A rope drive's aluminium head block sits astride the top of a 60 mm square post, and this part takes up the play between them so that the screws don't bend the fork. The fork is 61 mm wide and reaches 45 mm down from the post's top, with a 1 mm chamfer at its mouth; the post may measure 59.6 to 60.4 mm, and two M6 screws cross the gap 30 mm below the post's top, 15 mm either side of its centre line. It works just above fresh water, clamped and without motion, and two are made a year.

The post's tolerance makes the gap anything from 0.6 to 1.4 mm. I cut the shim from aluminium sheet, 1 mm nominally. Sheet comes in steps, here 0.6, 0.8, 1.0 and 1.2 mm, so I take the thickest that enters the measured gap and fill the rest, 0.2 mm at most, with aluminium foil of the same shape. One laser outline serves every case.

It is 60 mm wide, to back the whole face of the post. From the post's top it reaches down 42 mm, which stops 3 mm short of the fork's mouth and clear of the chamfer.

The two 6.6 mm holes lie 30 mm apart and 30 mm below the top edge. The screws then clamp through solid metal with 12 mm of shim still below their centres. Anodising protects it from splashes.

The part in build123d (millimetres):

```python
"""Head shim. The origin is the middle of one face, with y up; the post's top lies at y = 21."""

from functools import cache
from build123d import *

WATER = 4500  # depth of the tank
TOP = WATER + 215  # top of the tower that carries the post
PLATE_R = 5  # corners of cut plates
PROFILE = 60
SLOT_AT = 15
DRUM_Z = TOP - 55
POST_TOP = DRUM_Z - 40
HEAD_PLAY = 1
HEAD_SHIM_H = 42
HEAD_SCREW_Y = -70
CLEAR = {3: 3.4, 4: 4.5, 5: 5.5, 6: 6.6, 8: 9}


def holed_plate(w, h, t, holes, d):
    with BuildPart() as part:
        with BuildSketch():
            RectangleRounded(w, h, PLATE_R)
            with Locations(*holes):
                Circle(d / 2, mode=Mode.SUBTRACT)
        extrude(amount=t)
    return part.part


HEAD_SCREWS = [(s * SLOT_AT, HEAD_SCREW_Y) for s in (-1, 1)]


@cache
def make_head_shim():
    return holed_plate(PROFILE, HEAD_SHIM_H, HEAD_PLAY, [(x, DRUM_Z + y - POST_TOP + HEAD_SHIM_H / 2) for x, y in HEAD_SCREWS], CLEAR[6])


result = make_head_shim()
```
